Each end of our servo motor's stator core needs insulation between steel and winding. We use 120,000 a year, two per motor, and want one design for both ends.

Heights count from the core's end face. The core is 57 mm outside and 32 in the bore, with twelve teeth 4.2 wide. Its slots run from 17 to 25 mm out along each tooth. Paper liners fill the slots' outline and stand 2 mm out of the core. Three holes of 1.6 lie on tooth centre lines, 120° apart, at radius 26.3.

A needle winds 0.4 mm wire; the coil heads rise 3.9 mm at the tooth tip and 5.2 at the yoke. At the rear end a ring board, 53.2 across, rests at 5.5 mm. Its 24 barbed pins, 0.6 x 4.5, stand 25.55 mm out along each tooth, 2 mm either side of its centre, flush with the board's far face at 6.5. Hot resin is moulded round everything, and the winding runs near 115 °C.

One ring with twelve saddles replaces twelve loose pieces per end, and three 1.5 mm pegs clock it on the core. It is injection-moulded in PBT-GF30, which stands the winding's heat and holds pins.

The base is 2.3 mm thick, just over the liners' 2 mm, and its windows clear them by 0.05. So paper and plastic overlap with no bare steel between them. The saddle's long edges are rounded 0.3 for the wire.

Cheeks keep the coil on its tooth. The inner one is 4.2 high and the outer one 5.5, each 0.3 above the coil head beside it. The outer cheeks also carry the board. Their middle 6 mm is cut down to 3.9, which leaves room to wrap the wire ends round the pins below the board. The pin holes go 1.9 mm deep from there and stop 2 mm above the core, so a pin cannot touch steel. The front ring simply leaves its holes empty.

CAD program (CadQuery, mm):

```python
"""Tooth insulator. One ring for all twelve teeth, the same at both ends; the rear one takes the terminal pins."""

import math
import cadquery as cq

TEETH = 12
TOOTH_PITCH = 360 / TEETH
STACK_BORE = 32
TOOTH_W = 4.2
TIP_AT, YOKE_AT = 17, 25  # the slot's two ends, along the tooth
SLOT_MOUTH, SLOT_R = 1.9, 0.3
LINER_T = 0.25
LINER_LIP = 16.2
PEGS = 3
PEG_AT = 26.3
PEG_D = 1.5
PEG_H = 2
SADDLE_D, SADDLE_T, SADDLE_R, SADDLE_PLAY = 54.4, 2.3, 0.3, 0.05  # the end insulator's base, which the liners enter
INNER_CHEEK = (0.9, 7, 4.2)  # thick, wide, high
CHEEK_W, CHEEK_H = 11.6, 5.5  # the outer ones
TERMINAL_D, TERMINAL_L = 0.6, 4.5  # the pin slides into its hole, and its barbs hold it
TERMINAL_AT, TERMINAL_SIDE, TERMINAL_FLOOR = 25.55, 2, 3.9
COIL_FROM, COIL_TO = TIP_AT + LINER_T, YOKE_AT - LINER_T
BOARD_T = 1
LINK_D = 53.2


def tan(degrees):
    return math.tan(math.radians(degrees))


def polar(r, degrees, side=0):
    """The point r along the ray at that angle, and side to its left."""
    c, s = math.cos(math.radians(degrees)), math.sin(math.radians(degrees))
    return (r * c - side * s, r * s + side * c)


def around(body, start=0):
    """The body repeated at every tooth pitch about the axis."""
    shape = body.val()
    return cq.Workplane("XY").polarArray(0, start, 360, TEETH).eachpoint(lambda loc: shape.moved(loc))


def slot_wall(inset=0):
    """Half a slot's wall, from the tooth's tip to the middle of the yoke, with the slot along X."""
    half = TOOTH_PITCH / 2
    tip, yoke, flank = TIP_AT + inset, YOKE_AT - inset, TOOTH_W / 2 + inset
    mouth = tip * tan(half) - (SLOT_MOUTH / 2 - inset) / math.cos(math.radians(half))
    return [polar(t, -half, s) for t, s in ((tip, mouth), (tip, flank), (yoke, flank), (yoke, yoke * tan(half)))]


def slot_body(height, inset=0):
    """One slot with its mouth, which runs on into the bore."""
    wall, inside, mouth = slot_wall(inset), STACK_BORE / 2 - 1, SLOT_MOUTH / 2 - inset
    points = [(inside, -mouth), *wall, *[(x, -y) for x, y in wall[-2::-1]], (inside, mouth)]
    return (
        cq.Workplane("XY")
        .polyline(points)
        .close()
        .extrude(height)
        .edges("|Z")
        .filter(lambda e: abs(e.Center().y) > mouth + 0.1)
        .fillet(SLOT_R - inset)
    )


(thick, wide, high), root = INNER_CHEEK, SADDLE_T - SADDLE_R - 0.1
windows = around(slot_body(SADDLE_T, -SADDLE_PLAY), TOOTH_PITCH / 2)

insulator = (
    cq.Workplane("XY")
    .circle(SADDLE_D / 2)
    .circle(LINER_LIP)
    .extrude(SADDLE_T)
    .cut(windows)
    .faces(">Z")
    .edges("%LINE")
    .filter(lambda e: e.Length() > (COIL_TO - COIL_FROM) * 0.9)
    .fillet(SADDLE_R)
)

inner_cheek = (
    cq.Workplane("XY", origin=(COIL_FROM - thick / 2, 0, root))
    .box(thick, wide, high - root, centered=(True, True, False))
    .edges("|Z")
    .fillet(0.3)
)

corner = math.sqrt((LINK_D / 2) ** 2 - (CHEEK_W / 2) ** 2)
outer_cheek = (
    cq.Workplane("XY", origin=(0, 0, root))
    .moveTo(COIL_TO, -CHEEK_W / 2)
    .lineTo(corner, -CHEEK_W / 2)
    .threePointArc((LINK_D / 2, 0), (corner, CHEEK_W / 2))
    .lineTo(COIL_TO, CHEEK_W / 2)
    .close()
    .extrude(CHEEK_H - root, taper=0.6)
)

insulator = insulator.union(around(inner_cheek)).union(around(outer_cheek)).cut(windows)

notch = cq.Workplane("XY", origin=(TERMINAL_AT, 0, TERMINAL_FLOOR)).box(
    4, 2 * TERMINAL_SIDE + 2, CHEEK_H, centered=(True, True, False)
)
terminals = (
    cq.Workplane("XY", origin=(0, 0, CHEEK_H + BOARD_T))
    .pushPoints([polar(TERMINAL_AT, i * TOOTH_PITCH, s) for i in range(TEETH) for s in (-TERMINAL_SIDE, TERMINAL_SIDE)])
    .circle(TERMINAL_D / 2)
    .extrude(-TERMINAL_L)
)
insulator = insulator.cut(around(notch)).cut(terminals)

pegs = cq.Workplane("XY").polarArray(PEG_AT, 0, 360, PEGS).circle(PEG_D / 2).extrude(-PEG_H)
insulator = insulator.union(pegs).faces("<Z").edges().chamfer(0.3)

result = insulator
```
